Under a prosthetic knee, this part is the standard male pyramid to which the lower leg is clamped and aligned. Its datum is the centre of the 25 mm radius spherical seat, with z pointing down the leg. The knee's aluminium frame ends at z = 11 in a flat face from x = -14 to 15.5 and 42 mm wide, with a 14 mm centre bore and M5 threads at x = ±10, y = ±16. The mating receiver seats on the sphere between radii of 13 and 15.5 mm. Its 26 mm bore is free to z = 37.5, and four M8 set screws meet the pyramid at z = 30.6, square to faces that lean out 14 degrees. Tilted 7 degrees, its rim comes down to z = 17. The joint carries 135 N m of bending at push-off, in rain and sweat. Make 1,500 a year.

The neck decides the material. It is 11.5 mm square, and if it took all 135 N m alone it would see 135,000 / 253 mm³ = 533 MPa. Stainless 420, hardened to about 900 MPa, bears that and resists the set screws' tips. The piece is turned for its dome and pilot and milled for its faces and flange. A 1 mm fillet eases the neck's root.

The flange is 4 mm thick, so its face lies at z = 15, clear of the tilted receiver. A short pilot centres it in the frame. The shortest lever, 24 mm from the frame's rear edge to the front screws, gives 2.8 kN a screw against 8 kN of preload. Countersunk heads lie flush in 12 mm wells. These cut into the dome's flank at four places, which costs over a quarter of the seat: seen along z, about 64 of its 224 mm². It stays whole for 41 degrees to each side of straight ahead and straight behind, where push-off presses. A 9 mm hollow from the pilot's end saves weight and stops short of the neck.

The part in CadQuery (millimetres):

```python
"""Bottom pyramid. Its flange is bolted flat under the frame."""

import math
import cadquery as cq

BUILD_HEIGHT = 236
CLEAR = {2: 2.4, 3: 3.4, 4: 4.5, 5: 5.5, 6: 6.6, 8: 9}
SUNK_HEAD = 2.24  # ISO 10642, times the thread
LEAD_IN = 0.4
DOME_R, DOME_FLAT = 25, 23  # the standard four-sided pyramid on its domed seat
PYRAMID_D, PYRAMID_NECK, PYRAMID_FOOT, PYRAMID_TOP, PYRAMID_ANGLE = 18.5, 11.5, 24.6, 35, 14
PYRAMID_HOLE, PYRAMID_ROOT = (6, 6), 1  # diameter, depth; the fillet at its neck
BOTTOM_FLANGE, BOTTOM_EAR, BOTTOM_PILOT, BOTTOM_HOLLOW = (42, 4), 6.2, (14, 3.5), (9, 11)  # diameter, height or depth; the ears' radius
BOTTOM_SCREWS, BOTTOM_WELL = [(x * 10, y * 16) for x in (-1, 1) for y in (-1, 1)], 12  # M5, 2.8 kN each at 135 N m under 8 kN of preload
TOP_DOME_Z = 15  # centre of the knee's top dome above the axis
BOTTOM_DOME_Z = TOP_DOME_Z + 2 * DOME_R - BUILD_HEIGHT
FRAME_END = -182


def tan(degrees):
    return math.tan(math.radians(degrees))


def level(z):
    return cq.Workplane("XY", origin=(0, 0, z))


def pyramid_half(z):
    return PYRAMID_NECK / 2 + (z - PYRAMID_FOOT) * tan(PYRAMID_ANGLE)


def dome(base, top=DOME_FLAT):
    def radius(z):
        return math.sqrt(DOME_R**2 - z**2)

    middle = (base + top) / 2
    return (
        cq.Workplane("XZ")
        .moveTo(0, base)
        .lineTo(radius(base), base)
        .threePointArc((radius(middle), middle), (radius(top), top))
        .lineTo(0, top)
        .close()
        .revolve(360, (0, 0, 0), (0, 1, 0))
    )


def pyramid():
    neck, top = PYRAMID_NECK / 2, pyramid_half(PYRAMID_TOP)
    part = level(DOME_FLAT).circle(PYRAMID_D / 2).extrude(PYRAMID_TOP - DOME_FLAT).faces(">Z").edges().chamfer(1)
    side = (
        cq.Workplane("XZ", origin=(0, PYRAMID_D, 0))
        .polyline([(PYRAMID_D, PYRAMID_FOOT), (PYRAMID_D, PYRAMID_TOP), (top, PYRAMID_TOP), (neck, PYRAMID_FOOT)])
        .close()
        .extrude(2 * PYRAMID_D)
        .edges("<X")
        .fillet(PYRAMID_ROOT)
    )
    for angle in (0, 90, 180, 270):
        part = part.cut(side.rotate((0, 0, 0), (0, 0, 1), angle))
    return part.copyWorkplane(level(PYRAMID_TOP)).hole(*PYRAMID_HOLE)


BOTTOM_SEAT = BOTTOM_DOME_Z - FRAME_END
BOTTOM_FACE = BOTTOM_SEAT + BOTTOM_FLANGE[1]

(pilot, length), (x, y), rim = BOTTOM_PILOT, BOTTOM_SCREWS[-1], (BOTTOM_WELL - 5 * SUNK_HEAD) / 2
r, end = pilot / 2 - 0.05, BOTTOM_SEAT - length

flange = (
    level(BOTTOM_SEAT)
    .rect(2 * (x + BOTTOM_EAR), 2 * (y + BOTTOM_EAR))
    .extrude(BOTTOM_FLANGE[1])
    .edges("|Z")
    .fillet(BOTTOM_EAR)
    .union(level(BOTTOM_SEAT).circle(BOTTOM_FLANGE[0] / 2).extrude(BOTTOM_FLANGE[1]))
    .edges("|Z")
    .filter(lambda e: abs(math.hypot(e.Center().x, e.Center().y) - BOTTOM_FLANGE[0] / 2) < 0.01 and abs(e.Center().y) > 1)
    .fillet(5.2)
)
spigot = level(end).circle(r).extrude(length).faces("<Z").edges().chamfer(LEAD_IN)

result = (
    flange.union(dome(BOTTOM_FACE))
    .union(pyramid())
    .union(spigot)
    .copyWorkplane(level(end))
    .circle(BOTTOM_HOLLOW[0] / 2)
    .cutBlind(BOTTOM_HOLLOW[1])
    .copyWorkplane(level(BOTTOM_FACE + rim))
    .pushPoints(BOTTOM_SCREWS)
    .circle(BOTTOM_WELL / 2)
    .cutBlind(DOME_FLAT - BOTTOM_FACE)
    .copyWorkplane(level(BOTTOM_FACE + rim))
    .pushPoints(BOTTOM_SCREWS)
    .cskHole(CLEAR[5], BOTTOM_WELL, 90)
)
```
